The electro-hydraulic brake unit of a light delivery vehicle hangs under the chassis, between two steel cross tubes. Design what it hangs from. The tubes are 40 mm square, 275 mm apart between centre lines, with their undersides level. The unit weighs 5 kg and has a 4 mm foot plate on top with four holes for M6 × 10 screws, driven from below, on a rectangle of 250 mm along the tubes by 90 mm across. The middle of that rectangle lies 22.5 mm from the midline between the tubes, toward the rear one. Potholes give 3 g, so about 150 N. Road spray reaches everything. One per vehicle, 500 a year.

One flat plate bridges the gap, laser cut from 6 mm S235 and welded under both tubes. It measures 280 × 255 mm, so it laps 10 mm under each tube across the 235 mm opening.

The thickness comes from the screws. An M6 × 10 screw passes through the 4 mm foot and has 6 mm left, which is one diameter of thread in the plate. No nuts are needed, and the unit can be changed from below.

A window of 190 × 175 mm takes out about 1.6 kg and leaves a 45 mm strip on each side, where the tapped holes sit. Even if one strip took 75 N in mid-span, it would see 75 × 235 / 4 = 4.4 Nm, or 16 MPa. The window's corners have a 15 mm radius. The plate is coated with the frame after welding.

The part in build123d (millimetres):

```python
"""Booster carrier. x and y are measured from the middle of the vehicle, y toward the rear; the plate's underside is at z = 0."""

from build123d import *

TUBE = (40, 40, 3)
HEAVY = 6
POST_Y = 590
TOWER_Y = 865
BOOSTER_AT, BOOSTER = (-20, 750), (230, 110, 188)
FOOT = 10


def drill(diameter, *places, depth=None):
    """Holes in the open part, at places or at (x, y)."""
    with Locations(*places):
        Hole(diameter / 2, depth)


def feet(at, size):
    """Where the four screws of an electrical unit stand."""
    return [(at[0] + i * (size[0] / 2 + FOOT), at[1] + j * (size[1] / 2 - FOOT)) for i in (-1, 1) for j in (-1, 1)]


def carrier(at, size, start, end):
    """A plate between two cross tubes, from which a unit hangs."""
    length = end - start - TUBE[0]
    with BuildPart() as plate:
        with BuildSketch(), Locations((at[0], (start + end) / 2)):
            Rectangle(size[0] + 5 * FOOT, length + TUBE[0] / 2)
            RectangleRounded(size[0] - 40, length - 60, 15, mode=Mode.SUBTRACT)
        extrude(amount=HEAVY)
        drill(6, *feet(at, size))  # M6
    return plate.part


def make_booster_carrier():
    return carrier(BOOSTER_AT, BOOSTER, POST_Y, TOWER_Y)


result = make_booster_carrier(*())
```
